This piece hangs a bag gripper below a robot's tool flange. Heights are below the flange face, angles from its pin hole.

The flange is 160 mm across, with an 80 H7 bore 8 deep, six M10 threads on a 125 circle starting at 30°, and a 10 mm pin hole on that circle. A rotary union's rotor, 47 mm thick, comes down the middle to 32 mm. An M8 screw at 13 mm, 120° round, must turn it by a slot. Its 10 mm hose and a lead have to leave sideways.

Below sits the gripper's 12 mm plate. It is located by two pins with 6 mm shanks at ±62.5 mm on the 0° line, and must hold on by itself before the M10 screws go in from below. Units on it are 90 mm tall and must swing clear under the arm.

Loads: 180 kg in all, gripper included, and 950 N·m of turning. 500 needed each year; dusty, hosed down.

All of this hangs on the arm and counts against its 180 kg, so the spacer is aluminium 6061-T6, turned from bar. It has the flange's 160 mm diameter and a 62 mm bore round the rotor. At 124 mm high it keeps the 90 mm units 34 mm below the flange.

A spigot 6 mm high and 79.92 mm across centres it in the flange. Long M10 screws pass right through from the plate, so spacer and plate go up as one. Each takes 950 / (6 × 0.0625) = 2.5 kN sideways from the turning torque, which friction holds. Two M8 threads in the lower face hold the plate until then.

Hose and lead leave by a window 44 wide and 68 high. It lies midway between two screw holes and leaves nearly 4 mm of metal to each. The rotor's drive screw enters above it, in a counterbore 33 mm deep, so a 30 mm screw reaches the slot. A 25 mm round hole faces the window.

The plate has no hole under the bore, and the window ends 30 mm above it, so without a drain about 90 ml of hose water and dust would stay inside. A groove in the lower face, 8 mm wide and 5 mm deep, lets them out from the bore to the outside under the window.

CAD program (FreeCAD, mm):

```python
"""Gripper spacer."""

import math
import FreeCAD as App
import Part
from FreeCAD import Vector

M = {8: (1.25, 6.8, 9), 10: (1.5, 8.5, 11)}  # pitch, core, clear
SPACER_DOWEL = (6, 9)  # shank, shank_l
FLANGE_D, FLANGE_BORE, FLANGE_BOLTS, DOWEL_D = 160, 80, (6, 62.5, 10, 30), 10  # ISO 9409-1-125-6-M10; bolts: count, radius, size, start
SPACER_H, SPACER_BORE, SPACER_SPIGOT = 124, 62, 6
WINDOW, WINDOW_AZIMUTH, WINDOW_Z = (44, 68), 120, -60
DRIVE_Z = -13
DRIVE_SINK = (16, 33)
SIGHT_D, SIGHT_Z = 25, -72  # the round hole opposite the window
DRAIN = (8, 5)  # width and depth of the groove in the lower face, under the window
ORIGIN = Vector(0, 0, 0)
ALONG_X, UP, DOWN = Vector(1, 0, 0), Vector(0, 0, 1), Vector(0, 0, -1)


def polar(radius, angle, z=0):
    return Vector(radius * math.cos(math.radians(angle)), radius * math.sin(math.radians(angle)), z)


def circle_of(count, radius, start, z=0):
    return [polar(radius, start + 360 * k / count, z) for k in range(count)]


def blind(at, d, depth, direction):
    """A blind hole, ending in the drill's point."""
    r = d / 2
    tip = Part.makeCone(r, 0, r / math.tan(math.radians(59)), at + direction * depth, direction)
    return Part.makeCylinder(r, depth, at, direction).fuse(tip)


def tapped(at, size, thread, direction):
    pitch, core, _ = M[size]
    drilled = blind(at, core, thread + 3 * pitch, direction)
    return drilled.fuse(Part.makeCylinder(size / 2, thread, at, direction))


SPIGOT_PLAY = 0.08

count, bolt_radius, bolt_size, start = FLANGE_BOLTS
shank, shank_l = SPACER_DOWEL

# Turned body
r = (FLANGE_BORE - SPIGOT_PLAY) / 2
spacer = Part.makeCylinder(FLANGE_D / 2, SPACER_H, Vector(0, 0, -SPACER_H))
spigot = Part.makeCylinder(r, SPACER_SPIGOT - 1).fuse(
    Part.makeCone(r, r - 1, 1, Vector(0, 0, SPACER_SPIGOT - 1)))
spacer = spacer.fuse(spigot).removeSplitter()
bore = Part.makeCylinder(SPACER_BORE / 2, SPACER_H + SPACER_SPIGOT, Vector(0, 0, -SPACER_H))
spacer = spacer.cut(bore)
spacer = spacer.cut(Part.makeCone(SPACER_BORE / 2, SPACER_BORE / 2 + 1, 1, Vector(0, 0, SPACER_SPIGOT - 1)))

# Openings in the wall, drawn along +x and then turned to their azimuth
sink_floor = FLANGE_D / 2 - DRIVE_SINK[1]
drive_sink = Part.makeCylinder(DRIVE_SINK[0] / 2, DRIVE_SINK[1], Vector(sink_floor, 0, DRIVE_Z), ALONG_X)
screw_end = SPACER_BORE / 2 - 1
drive_screw = Part.makeCylinder(8 / 2, sink_floor - screw_end, Vector(screw_end, 0, DRIVE_Z), ALONG_X)

window = Part.makeBox(FLANGE_D, WINDOW[0], WINDOW[1], Vector(0, -WINDOW[0] / 2, WINDOW_Z - WINDOW[1] / 2))
window = window.makeFillet(11, [e for e in window.Edges if abs(e.Length - FLANGE_D) < 0.001])

drain = Part.makeBox(FLANGE_D, DRAIN[0], 2 * DRAIN[1],
                     Vector(0, -DRAIN[0] / 2, -SPACER_H - DRAIN[1]))  # its lower half is below the face

for opening in (drive_sink, window, drain, drive_screw):
    spacer = spacer.cut(opening.rotated(ORIGIN, UP, WINDOW_AZIMUTH))

sight_l = (FLANGE_D - SPACER_BORE) / 2 + 4
sight = Part.makeCylinder(SIGHT_D / 2, sight_l, Vector(FLANGE_D / 2 - sight_l, 0, SIGHT_Z), ALONG_X)
spacer = spacer.cut(sight.rotated(ORIGIN, UP, WINDOW_AZIMUTH + 180))

# Holes from the flange face
holes = [Part.makeCylinder(M[bolt_size][2] / 2, SPACER_H, at, DOWN) for at in circle_of(count, bolt_radius, start)]
holes.append(blind(Vector(bolt_radius, 0, 0), DOWEL_D - 0.02, 16, DOWN))

# Holes from the foot; plate and spacer go on as one
holes += [tapped(at, 8, 20, UP) for at in circle_of(2, bolt_radius, 60, -SPACER_H)]
holes += [blind(Vector(x, 0, -SPACER_H), shank - 0.02, shank_l + 3, UP) for x in (-bolt_radius, bolt_radius)]

for hole in holes:
    spacer = spacer.cut(hole)

result = spacer.removeSplitter()
Part.show(result)
```
